At the tip of a robot's wrist a small reducer is clamped on the end face. This ring goes under its screws and gives the wrist a clean end. Heights are from that face, along the tool's axis.
- Reducer flange: 70 across, 6 high. Above it a fixed neck, 54 across, reaches 14. The output turns inside the neck and carries a tool plate at 24.
- Eight M3 threads in the wrist on a 62 mm circle, first at 22.5°; the screws pass flange and ring.
- A 3 mm dowel at 270° on the same circle stands up to 8. A 3 mm gauge pin must enter from the front at that spot, to set the axis's zero.
- The wrist's end is about 83 across.
- Peak torque 23 N m; the clamping must go through the flange.
- Visible; 100 a year.

A visible round part for 100 cells a year is turned from 6061 and black anodised; its holes are cut on the mill.

The section is an L. A lip lies on the reducer's flange and a skirt, 80 mm across, hides the flange's edge. The skirt stops 0.3 mm above the wrist, so all clamping force goes into the flange and none into the casting.

The ring reaches up to 15, 1 mm past the fixed neck and 9 below the tool plate. The screw heads sit at 10 in 6 mm counterbores, 2 mm below the surface. At the peak each screw has to resist 23 / 0.031 / 8 = 93 N sideways, which friction carries.

One 3.02 mm hole goes right through at 270°. The dowel fills its lower 2 mm and clocks the ring, and the open mouth above takes the gauge pin. So that one hole serves both.

The part in CadQuery (millimetres):

```python
"""End ring."""

import math
import cadquery as cq

CLEAR = {3: 3.4}
LEAD = 0.5  # lead-in chamfer of bores and spigots
SLIP = 0.02  # on the diameter: play of a dowel in its second piece

# the housing that the ring fits
OD, FLANGE, PCD, BOLTS, PIN, BODY = 70, 6, 62, 8, 3, 54
END_PIN_AT = 270

END_RING_OD, TOP, SCREWS = 80, 15, 10

end_ring_profile = [
    (OD / 2 + 0.1, 0.3),
    (END_RING_OD / 2, 0.3),
    (END_RING_OD / 2, TOP),
    (BODY / 2 + 0.1, TOP),
    (BODY / 2 + 0.1, FLANGE),
    (OD / 2 + 0.1, FLANGE),
]

part = (
    cq.Workplane("XZ")
    .polyline(end_ring_profile)
    .close()
    .revolve(360, (0, 0), (0, 1))
)
part = part.faces("<Z").edges().chamfer(0.3)
part = part.faces(">Z").edges(cq.selectors.RadiusNthSelector(-1)).chamfer(2)
part = part.faces(">Z").edges(cq.selectors.RadiusNthSelector(0)).chamfer(0.3)

# screws with pockets for their heads; the first lies half a step off the main axes
part = (
    part.faces(">Z")
    .workplane(origin=(0, 0, TOP))
    .polarArray(PCD / 2, 180 / BOLTS, 360, BOLTS)
    .cboreHole(CLEAR[3], 6, TOP - SCREWS)
)

# housing pin
a = math.radians(END_PIN_AT)
part = (
    part.faces(">Z")
    .workplane(origin=(0, 0, TOP))
    .pushPoints([(PCD / 2 * math.cos(a), PCD / 2 * math.sin(a))])
    .cskHole(PIN + SLIP, PIN + SLIP + 2 * LEAD, 90)
)

result = part
```
